A flat lead leaves a waterproof plastic case through a notch in the end wall, and something has to seal it there and spare it a sharp bend. The lead is three 1.3 mm wires bonded side by side by webs 0.65 high.

Take the case joint as height zero and the nominal end wall as length zero. The notch is 5.8 wide, reaches down to -3.9, has 1 mm corner radii and is open at the joint. The wall runs from 0.17 outside to 1.4 inside. Below -2.9 its outer face is bevelled, and at the notch's bottom it lies 0.28 inside. The cover's floor is at -4.3. The lead's centre is at -2.65. Above the notch, the cover's 0.5 mm high tongue is interrupted, and the case gasket, in a groove from 0.5 to 1.5 inside, needs that support to continue. The circuit board's edge is 3 mm inside. Outside, a 9 mm wide slot is free.

It sees immersion to 1 m, mud, and -10 to 50 °C. We build 200,000 cases a year, with one lead each.

The seal has to work on three sides: against the notch, round the wires and up to the gasket. NBR does all three, and compression moulding gives the shape in one piece.

The neck is 6.2 wide and 4.3 high, so the notch and the closing case squeeze it by 0.2 on every side. Its lower corners are rounded like the notch and lead it in. The way for the lead follows the three wires and their webs, with 1.2 mm holes on 1.3 mm wires, so no channel stays open between them.

A land 0.5 high on top of the neck carries the tongue's line across the notch, and the gasket presses on it.

Two flanges, 7.2 wide and 0.8 thick, stand on either side of the wall and stop the grommet from being pulled through. Under the notch the outer one stands 0.45 to 0.6 off the bevel, so it holds by its sides alone. The inner one ends 2.3 inside, clear of the board. Outside, a tapered sleeve 2.6 long spreads the lead's bend.

CAD program (OpenSCAD, mm):

```openscad
// Grommet. Drawn free; the case squeezes its neck all round. The lead runs along x, outward,
// through its origin, on the nominal end wall and 2.65 below the case joint. The heights among
// the constants count from 6.4 below that joint.

$fn = 96;
eps = 0.01;

DRAFT = 0.55;
LOWER_SEAM_Z = 6.4;
UPPER_SEAM_Z = 23.9;
GROOVE_W = 1;
LOWER_RIM = 0.5;
TONGUE_H = 0.5;
SPIGOT_PLAY = 0.1;
COVER_ROOM_INSET = LOWER_RIM + GROOVE_W - SPIGOT_PLAY;
CEILING_Z = 22.4;
MOTOR_L = 17;
BOARD_T = 0.8;
INSULATOR_T = 0.2;
BOARD_Z = CEILING_Z - MOTOR_L - INSULATOR_T;
WIRE_D = 1.3;
LEAD_Z = BOARD_Z - BOARD_T - WIRE_D / 2;
NOTCH_W = 5.8;
NOTCH_Z = 2.5;
GROMMET_SQUEEZE = 0.2;
LEAD_GRIP = 0.1;
FLANGE_W = 7.2;
FLANGE_T = 0.8;
FLANGE_Z = 2.15;
SLEEVE_L = 2.6;
SLOPE = tan(DRAFT);

// How far the drafted side walls stand outside the nominal footprint at height z.
function swell(z) = (UPPER_SEAM_Z - z) * SLOPE;

inside = -COVER_ROOM_INSET - SPIGOT_PLAY;
outside = swell(LOWER_SEAM_Z);
neck_w = NOTCH_W + 2 * GROMMET_SQUEEZE;
neck_low = NOTCH_Z - GROMMET_SQUEEZE;
neck_top = LOWER_SEAM_Z + GROMMET_SQUEEZE;

// Extrudes a profile, drawn in y and z, outward from x.
module along_x(x, length)
    translate([x, 0, 0])
        rotate([90, 0, 90])
            linear_extrude(height = length)
                children();

// Section with round lower corners.
module section(width, low, high, r = 1)
    translate([0, -LEAD_Z])
        hull() {
            for (side = [-1, 1])
                translate([side * (width / 2 - r), low + r])
                    circle(r);
            translate([-width / 2, high - r])
                square([width, r]);
        }

// The way through the grommet, tight on the three wires and on the webs that bond them.
module lead_section() {
    square([2 * WIRE_D, WIRE_D / 2 - LEAD_GRIP], center = true);
    for (i = [-1:1])
        translate([i * WIRE_D, 0])
            circle(d = WIRE_D - LEAD_GRIP);
}

// Bend sleeve, tapered towards its free end.
module sleeve(width = 3 * WIRE_D + 2.2, height = WIRE_D + 2.2, r = 1.4, taper = 6)
    rotate([90, 0, 90])
        hull()
            for (sx = [-1, 1], sy = [-1, 1])
                translate([sx * (width / 2 - r), sy * (height / 2 - r), 0])
                    cylinder(h = SLEEVE_L, r1 = r, r2 = r - SLEEVE_L * tan(taper));

difference() {
    union() {
        // Neck in the notch, which its round corners lead it into, between two flanges
        along_x(inside, outside - inside)
            section(neck_w, neck_low, neck_top);
        // Core of the neck, rooted in both flanges
        along_x(inside - FLANGE_T / 2, outside - inside + FLANGE_T)
            section(neck_w, neck_low, LOWER_SEAM_Z);
        for (x = [inside - FLANGE_T, outside])
            along_x(x, FLANGE_T)
                section(FLANGE_W, FLANGE_Z, LOWER_SEAM_Z);

        // Land that carries the cover's tongue across the notch
        translate([inside, -neck_w / 2, neck_top - LEAD_Z - eps])
            cube([-inside - LOWER_RIM, neck_w, TONGUE_H + eps]);

        // Bend sleeve and the way for three wires
        translate([outside + FLANGE_T, 0, 0])
            sleeve();
        // Core of the sleeve, rooted in the outer flange
        along_x(outside + FLANGE_T / 2, FLANGE_T / 2 + SLEEVE_L / 2)
            offset(r = 0.5)
                lead_section();
    }
    along_x(-2 * SLEEVE_L, 4 * SLEEVE_L)
        lead_section();
}
```
